- Foot of a drone's parachute launcher: it holds the cocked spring and the cutter that frees it.
- Datum: underside and upright axis.
- Launcher tube: 52 mm outside, 50 mm bore, starting at height 88.
- Spring: 28 mm outside, 90 mm long when cocked, pushing 170 N. The piston above it starts at height 102 and needs air behind it when it flies.
- A 1.5 mm wire rope with a 3 mm stud runs down the axis and is held by a nut below. An 8 × 30 mm cutter lies across it, its eye 5 mm from its nose.
- A 2 mm tether leaves 8.5 mm off the axis; its knot, 4.5 × 3.5 mm, must lie inside the foot.
- Two M4 screws from below, 11.5 mm fore and aft.
- Room: 64 mm fore and aft between two legs, and 58 mm between the clips on them, at heights 34 to 51.
- Outdoors. 60 a year.

Spring, rope and tube share one axis, so I turn the housing from 6061 bar and drill the cross holes in a jig. Anodising protects it.

Piston height less spring length leaves a 12 mm floor. That is enough to bury the cutter in an 8.1 mm bore with 1.45 mm of metal above it. The floor also holds the M4 threads and a pocket for the tether's knot.

The spring's bore is 31 mm, giving 1.5 mm of play all round, inside a 35 mm neck. Near the top the neck flares to 52 mm to meet the tube. A 49.6 mm spigot, 10 mm long, enters the tube's bore and gives glue area. It ends at height 98, below the piston.

Nine 8 mm holes in the neck open 450 mm², so the piston doesn't pull a vacuum behind it. The flare lies above the leg clips, and at 52 mm it keeps 6 mm from the legs on each side.

The model, in build123d:

```python
"""Spring housing."""

import math
from functools import cache
from build123d import *

LOW = (Align.CENTER, Align.CENTER, Align.MIN)


def sin(degrees):
    return math.sin(math.radians(degrees))


def cos(degrees):
    return math.cos(math.radians(degrees))


def tan(degrees):
    return math.tan(math.radians(degrees))


def polar(radius, angle):
    return radius * cos(angle), radius * sin(angle)


LEAD_IN, DRILL_POINT = 0.4, 118
TUBE_WALL = 1
CHUTE_D = 52
CHUTE_Z = 88
CHUTE_SCREW_X = 11.5
HOUSING_D, HOUSING_BORE, HOUSING_FLOOR, HOUSING_CONE, HOUSING_SPIGOT = 35, 31, 12, 10, 10
HOUSING_FOOT, HOUSING_SEAM = (36.5, 14, 2), (52, 0.8, 0.4)  # collar: diameter, height, ramp; seam: height, width, depth
AIR_D, AIR_ANGLES, AIR_Z = 8, (90, 135, 180), (22, 42, 62)  # 450 mm2 let air in behind the piston
CUTTER_D = 8
CUTTER_NOSE = 5
CUTTER_Z = 6.5
LINE_HOLE = 3.2
TETHER_R = 8.5
TETHER_ANGLE = -35
TETHER_HOLE = 2.5
KNOT = (4.5, 3.5)


def chute_holes(y):
    return [(x, y) for x in (CHUTE_SCREW_X, -CHUTE_SCREW_X)]


CHUTE_BORE = CHUTE_D - 2 * TUBE_WALL
HOUSING_OUTSIDE = [(HOUSING_FOOT[0] / 2, 0), (HOUSING_FOOT[0] / 2, HOUSING_FOOT[1]), (HOUSING_D / 2, HOUSING_FOOT[1] + HOUSING_FOOT[2]),
                   (HOUSING_D / 2, CHUTE_Z - HOUSING_CONE - 3), (CHUTE_D / 2, CHUTE_Z - 3), (CHUTE_D / 2, CHUTE_Z),
                   (CHUTE_BORE / 2 - 0.2, CHUTE_Z), (CHUTE_BORE / 2 - 0.2, CHUTE_Z + HOUSING_SPIGOT - LEAD_IN), (CHUTE_BORE / 2 - 0.2 - LEAD_IN, CHUTE_Z + HOUSING_SPIGOT)]
HOUSING_INSIDE = [(CHUTE_BORE / 2 - 2, CHUTE_Z + HOUSING_SPIGOT), (CHUTE_BORE / 2 - 2, CHUTE_Z - 2), (HOUSING_BORE / 2, CHUTE_Z - HOUSING_CONE - 1), (HOUSING_BORE / 2, HOUSING_FLOOR)]
TETHER_AT = polar(TETHER_R, TETHER_ANGLE)
KNOT_SEAT = (KNOT[0] + 0.5, KNOT[1] + 0.5)
CUTTER_SEAT = Pos(0, -CUTTER_NOSE, CUTTER_Z) * Rot(-90, 0, 0)  # z points out of the housing


@cache
def make_spring_housing():
    with BuildPart() as part:
        with BuildSketch(Plane.XZ):
            Polygon((0, 0), *HOUSING_OUTSIDE, *HOUSING_INSIDE, (0, HOUSING_FLOOR), align=None)
        revolve(axis=Axis.Z)
        with BuildSketch(Plane.XY.offset(HOUSING_SEAM[0])):
            Circle(HOUSING_D)
            Circle(HOUSING_D / 2 - HOUSING_SEAM[2], mode=Mode.SUBTRACT)
        extrude(amount=HOUSING_SEAM[1], mode=Mode.SUBTRACT)
        Hole(LINE_HOLE / 2)
        with Locations(CUTTER_SEAT):
            Cylinder(CUTTER_D / 2 + 0.05, HOUSING_D, align=LOW, mode=Mode.SUBTRACT)
        with Locations(*chute_holes(0)):
            Cylinder(4 / 2, HOUSING_FLOOR, align=LOW, mode=Mode.SUBTRACT)
        with Locations(TETHER_AT):
            Cylinder(TETHER_HOLE / 2, HOUSING_FLOOR, align=LOW, mode=Mode.SUBTRACT)
            Cylinder(KNOT_SEAT[0] / 2, KNOT_SEAT[1], align=LOW, mode=Mode.SUBTRACT)
        with Locations((*TETHER_AT, KNOT_SEAT[1])):
            Cone(KNOT_SEAT[0] / 2, 0, KNOT_SEAT[0] / 2 / tan(DRILL_POINT / 2), align=LOW, mode=Mode.SUBTRACT)
        with Locations(*[Rot(0, 0, angle) * Pos(0, 0, z) * Rot(0, 90, 0) for angle in AIR_ANGLES for z in AIR_Z]):
            Cylinder(AIR_D / 2, HOUSING_D, align=LOW, mode=Mode.SUBTRACT)
    return part.part


result = make_spring_housing()
```
